Design the moving arm of a boil-dry switch in a kettle's live pole. x runs outward from the connector's axis, z away from the heater.

- Live pin: at x = 0, with a 2.2 mm tail. The part lies against its seat and a nylon floor at z = 17, in a groove 6.4 mm wide. A rib bars the way beyond x = -3.4.
- Contact rivet: 1.5 mm shank at x = 24.5. Its head seats on the part's heater side at z = 15.9 and meets a fixed contact.
- Closed force: 0.5 to 2 N toward the heater.
- Push rod: 2.5 mm across, at x = 28.3, in a guide with a 2 mm slit that starts at x = 26.5. It lifts the part away from the heater, to open a gap of at least 0.3 mm; the part must then close again by itself.
- 13 A, 125 °C surroundings.
- 1,000,000 a year.

The arm has to be spring and conductor at once. I choose phosphor bronze, 0.3 mm thick and 6 mm wide: 1.8 mm² for the current, and thin enough to bend gently. It comes from a progressive die.

A hole at the root takes the pin's tail. Between x = 10.5 and 12 a joggle drops the strip by 0.8 mm, from the floor to the contact's level. The die bends the preload in there, 3.5° further toward the heater than the strip sits when closed; the shape drawn is the fitted one. I estimate 0.9 to 1.2 N on the contact. At the joggle that gives 1.2 x 14 / (6 x 0.3² / 6) = 187 MPa with the switch closed; the rod's lift adds to it.

Past the contact the strip narrows to a 1.4 mm finger. It enters the guide's slit with 0.3 mm on each side and ends 0.7 mm beyond the rod's centre. Its own heating at 13 A, on top of 125 °C, needs a test for lost force.

CAD program (FreeCAD, mm):

```python
"""Live strip."""

from math import atan2, tan
import FreeCAD as App
import Part
from FreeCAD import Vector

PLAY = 0.1
TAB_T = 0.8
ROD_Y = 28.3
GUIDE_MOUTH_Y = ROD_Y - 1.8
UNDER_Z = 17
DECK_Z = 19.9
TERMINAL_Z = 13.9
CONTACT_Y = 24.5
CONTACT_D = 3
CONTACT_H = 0.6
CONTACT_SHANK = 1.5
LEAF_T, STRIP_W, STRIP_TAIL, STRIP_JOGGLE, STRIP_END_W, FINGER_W = 0.3, 6, 2, (10.5, 12), 3.6, 1.4
STRIP_Z = TERMINAL_Z + TAB_T + 2 * CONTACT_H
PIN_TAIL_D = 2.2


def rounded(corners, depth):
    """A flat outline from its corners (x, y, radius), extruded by depth to both sides of the XY plane."""
    points = [Vector(x, y, -depth) for x, y, r in corners]
    body = Part.Face(Part.makePolygon(points + points[:1])).extrude(Vector(0, 0, 2 * depth))
    for x, y, r in corners:
        if r:
            corner = Vector(x, y, 0)
            edge = min(body.Edges, key=lambda e: e.CenterOfMass.distanceToPoint(corner))
            body = body.makeFillet(r, [edge])
    return body


# Plan and side view of the spring strip; x runs from the connector's axis to the rod.
half, neck, tip = STRIP_W / 2, GUIDE_MOUTH_Y - 0.3, ROD_Y + 0.7
plan = [
    (-STRIP_TAIL, -half, 0.5),
    (CONTACT_Y - CONTACT_D / 2, -half, 2),
    (neck, -STRIP_END_W / 2, 0.5),
    (neck, -FINGER_W / 2, 0.2),
    (tip, -FINGER_W / 2, 0.5),
]
plan += [(x, -y, r) for x, y, r in reversed(plan)]

high, low = UNDER_Z - LEAF_T, STRIP_Z  # undersides of the two levels
bend_in, bend_out = 2 * LEAF_T, 3 * LEAF_T
slope = atan2(high - low, STRIP_JOGGLE[1] - STRIP_JOGGLE[0])
shift = LEAF_T / 2 * tan(slope / 2)  # keeps the thickness along the joggle
side = [
    (-STRIP_TAIL - 1, high, 0),
    (STRIP_JOGGLE[0] - shift, high, bend_in),
    (STRIP_JOGGLE[1] - shift, low, bend_out),
    (tip + 1, low, 0),
    (tip + 1, low + LEAF_T, 0),
    (STRIP_JOGGLE[1] + shift, low + LEAF_T, bend_in),
    (STRIP_JOGGLE[0] + shift, high + LEAF_T, bend_out),
    (-STRIP_TAIL - 1, high + LEAF_T, 0),
]

strip = rounded(side, STRIP_W).rotated(Vector(0, 0, 0), Vector(1, 0, 0), 90).common(rounded(plan, 50))
strip = strip.cut(Part.makeCylinder((CONTACT_SHANK + PLAY) / 2, DECK_Z, Vector(CONTACT_Y, 0, 0)))
strip = strip.cut(Part.makeCylinder((PIN_TAIL_D + PLAY) / 2, DECK_Z))

result = strip
Part.show(result)
```
